Background: the cleaner of a small aquarium is a box of thin walls between two panels. Tabs on the walls pass through the panels, and something must lock each tab, yet let go again for service.
1. Tab: 20 mm wide, 3 mm thick, standing 7.5 mm out of the panel.
2. Opening in the tab: 8.2 mm wide, with 3.1 mm of clear height above the panel's face.
3. Eight tabs share the weight of what hangs below, under 1 kg, so about 1.2 N each.
4. It must sit tight in the tab, although the cut sizes scatter by a tenth or so, and it must be possible to tighten it later.
5. Pupils take it out by hand, without tools.
6. The air is damp. Sixteen are needed in the year.

A plain bar would be loose or wouldn't go in, given the scatter, so this is a wedge. I cut it by laser from 3 mm plywood, which slides into the 3.1 mm height and needs no second operation.

The blade is 8 mm long and narrows from 8.4 to 7.6 mm, a tenth of a millimetre for each millimetre. It becomes 0.05 mm tighter than the 8.2 mm opening when the head is still 1.5 mm from the tab. That distance is left for driving it further when the wood settles. Each flank slopes by under 3 degrees, far below the friction angle of wood, so it doesn't work loose by itself.

At that depth 3.5 mm of blade stands out behind the tab, where a thumb can push it back. The head is 10 x 5 mm, wider than the opening, and gives fingers something to pull. The nose has 1 mm chamfers to find the opening.

The model, in CadQuery:

```python
"""Key. A wedge that locks a tab: the upper panel's keys pull out, so that the panel comes off the walls."""

import cadquery as cq

PLY = 3  # as measured on the sheet
KEY_W = 8.2  # of the slot that a key wedges in
KEY_TAPER = 0.1
KEY_SET = 1.5  # from its head to the tab, left for driving it tighter
KEY_L = 13
KEY_HEAD = 10, 5
KEY_NOSE = 1
PRESS = 0.05  # interference on the width

reach, root = KEY_L - KEY_HEAD[1], KEY_W + PRESS + KEY_TAPER * KEY_SET
tip = root - KEY_TAPER * reach
head = cq.Workplane("XY").center(0, -KEY_HEAD[1] / 2).rect(*KEY_HEAD).extrude(PLY)
key = (
    cq.Workplane("XY")
    .polyline([(-root / 2, 0), (root / 2, 0), (tip / 2, reach), (-tip / 2, reach)])
    .close()
    .extrude(PLY)
    .edges("|Z and >Y")
    .chamfer(KEY_NOSE)
    .union(head)
)

result = key
```
